- Last mechanical stop of a robot's base axis, met from either side. It may be spent in one hit, then changed from outside.
- Datum: top of the drive box, z = 0; radii from the base axis.
- It stands in a block 19.05 mm thick on the box, in a radial slot cut to suit, at full width from radius 103 mm to the block's outer end at 126 mm, where it is open. The block has a cross hole for an M6 screw at z = 8, radius 112.5 mm.
- A tooth 12 mm wide, reaching out to radius 120 mm, sweeps past with its underside at z = 47. The turntable above it is at z = 56.
- A 3 mm rubber pad is glued on each side for slow touches.
- The axis must turn 170° each way before contact.
- Energy to absorb: 250 J. Force on the tooth: no more than 20 kN.
- 300 a year, plus spares.

Absorbing 250 J under a force limit calls for a piece that bends plastically, so the post stays soft. It is sawn from flat bar in S355 with a certified tensile strength of 550 MPa at most, 19.05 mm along the radius and 15.875 mm across, then milled to a waist, tapped and blackened.

A plain bar would yield fully at 19.05 × 15.875² / 4 × 355 = 426 N m. The tooth pushes about 31 mm above the block, so the force would start near 14 kN.

But 355 MPa is the least yield, and the bend hardens toward the tensile strength, for any S355 470 to 630 MPa. The tipped post then bears on the tooth's lower edge, 28 mm above the block, where 564 to 756 N m make 20 to 27 kN. A plain bar could pass the 20 kN limit by 7 kN.

So the post has a waist 12.7 mm wide along the radius, milled equally from both edges between z = 16 and z = 40 with 3 mm corners. With 550 MPa at most, that gives 12.7 × 15.875² / 4 × 550 = 440 N m, or 15.7 kN, in a slow bend and leaves a quarter for the steel's extra strength in a fast blow. Hardening from 284 to at least 376 N m, 330 on average, it takes 250 J in 250 / 330 = 0.76 rad, or about 43°, and still stands nearly 3 mm in the tooth's way. One post, bent over in its block in a press, must prove the angle and a force of no more than 17 kN, as a press is slow.

A length of 54 mm leaves 2 mm under the turntable and overlaps the tooth by 7 mm. With both pads the post is 21.9 mm wide, and contact comes at about 170.6°.

One M6 thread across the foot holds it. With that screw out, even a bent post draws outward from the slot.

The part in FreeCAD (millimetres):

```python
"""Stop post."""

import FreeCAD as App
import Part
from FreeCAD import Vector

BOX_TOP = 244
STOP_POST, STOP_POST_X, STOP_POST_TOP = (19.05, 15.875), 103, 298  # along the radius and across it
STOP_SCREW_AT = (STOP_POST_X + STOP_POST[0] / 2, 8)  # x, and height over the box
# The post bends at its waist, which with S355 of 550 MPa at most holds down the force on the tooth
STOP_WAIST = (12.7, 16, 40, 3)  # width along the radius, lowest and highest z over the box, corner
lead = 0.6
STOP_POST_HOLE = Part.makeCylinder(
    6 / 2,
    STOP_POST[1] + 2 * lead,
    Vector(STOP_SCREW_AT[0], -STOP_POST[1] / 2 - lead, STOP_SCREW_AT[1]),
    Vector(0, 1, 0),
)

width, low, high, corner = STOP_WAIST
bar = Part.makeBox(STOP_POST[0], STOP_POST[1], STOP_POST_TOP - BOX_TOP, Vector(STOP_POST_X, -STOP_POST[1] / 2, 0))
for way in (-1, 1):  # the waist, from both edges
    x = STOP_SCREW_AT[0] + way * (STOP_POST[0] + width) / 2
    notch = Part.makeBox(STOP_POST[0], 2 * STOP_POST[1], high - low, Vector(x - STOP_POST[0] / 2, -STOP_POST[1], low))
    notch = notch.makeFillet(corner, [e for e in notch.Edges if e.BoundBox.YLength > STOP_POST[1]])
    bar = bar.cut(notch)
bar = bar.cut(STOP_POST_HOLE)

result = bar
Part.show(result)
```
